The top cover of a low warehouse robot rests on one support near each corner. Design that support. Heights are from the top of the steel base plate, plan positions from the cover's screw.

- Hold the cover's underside at 219 mm, with a vertical M5 screw.
- The base plate has a 130 mm round opening for a caster, its centre 5 mm outboard of the screw and 68 mm toward the robot's middle.
- A tray wall stands 40 mm inboard.
- Carry a person sitting on that corner: 800 N down at the screw.
- At two corners, a guard behind a stop button is welded to the support. A 300 N kick reaches it level, at a mean height of 119 mm, 35° off the robot's length.
- 2,000 a year, dry indoor use.

A post straight under the screw would stand partly over the caster's opening: its near corner would lie about 62 mm from a centre with a 65 mm radius. So the foot moves inboard and an arm reaches back out to the screw.

I cut the whole shape from 12 mm S355 plate by laser and weld it at the foot. The upright is 14 mm wide, its middle 30 mm from the screw. Under 800 N it sees 800 x 30 / 392 = 61 MPa in bending and 5 MPa in compression. The kick is worse: at the foot it bends the post both ways, about 139 MPa at one corner, still well under 355 MPa. The 12 mm thickness also leaves 3.5 mm of metal on each side of the M5 thread.

A sloping haunch, 18 mm each way, leads the arm into the upright. The arm is 12 mm deep and takes the M5 thread through its edge. The thread is drilled in a jig after welding, so that all four corners match the cover.

The part in OpenSCAD (millimetres):

```openscad
// Shell post. Seen from behind, X from the robot's middle, Y up from the floor; the top shell is screwed to its arm.

$fn = 96;

CLEARANCE = 25; // floor to underside
WALL = 3; // formed ABS covers
SHELL_SCREW_X = 195;
SHELL_SEAT_Z = 253;
BASE_T = 6;
BASE_Z = CLEARANCE + BASE_T;
// the upright's two edges; the arm's end and depth
SHELL_POST_XS = [158, 172];
SHELL_POST_ARM = [203, 12];
SHELL_POST_HAUNCH = 18;
PAD_T = 12;

inner = SHELL_POST_XS[0];
outer = SHELL_POST_XS[1];
end = SHELL_POST_ARM[0];
depth = SHELL_POST_ARM[1];
top = SHELL_SEAT_Z - WALL;
eps = 0.1;

function xy(c) = [c[0], c[1]];
function unit(v) = v / norm(v);

// The points that round corner p, between its neighbours a and b, to radius r
function corner(a, p, b, r) =
    r == 0 ? [p] :
    let (
        u = unit(a - p),
        v = unit(b - p),
        half = acos(u * v) / 2,
        centre = p + unit(u + v) * r / sin(half),
        first = p + u * r / tan(half) - centre,
        start = atan2(first[1], first[0]),
        sweep = (cross(v, u) > 0 ? 1 : -1) * (180 - 2 * half),
        steps = ceil($fn * abs(sweep) / 360)
    )
    [for (i = [0 : steps])
        let (t = start + sweep * i / steps)
        centre + r * [cos(t), sin(t)]];

// A polygon through [x, y, corner radius]
module rounded(corners) {
    n = len(corners);
    polygon([
        for (i = [0 : n - 1])
            each corner(xy(corners[(i + n - 1) % n]), xy(corners[i]),
                        xy(corners[(i + 1) % n]), corners[i][2])
    ]);
}

module post() {
    difference() {
        linear_extrude(PAD_T)
            rounded([
                [inner, BASE_Z, 0],
                [outer, BASE_Z, 0],
                [outer, top - depth - SHELL_POST_HAUNCH, 10],
                [outer + SHELL_POST_HAUNCH, top - depth, 3],
                [end, top - depth, 3],
                [end, top, 2],
                [inner, top, 10]
            ]);
        translate([SHELL_SCREW_X, top + eps, PAD_T / 2])
            rotate([90, 0, 0])
                cylinder(r = 5 / 2, h = depth + 2 * eps);
    }
}

post();
```
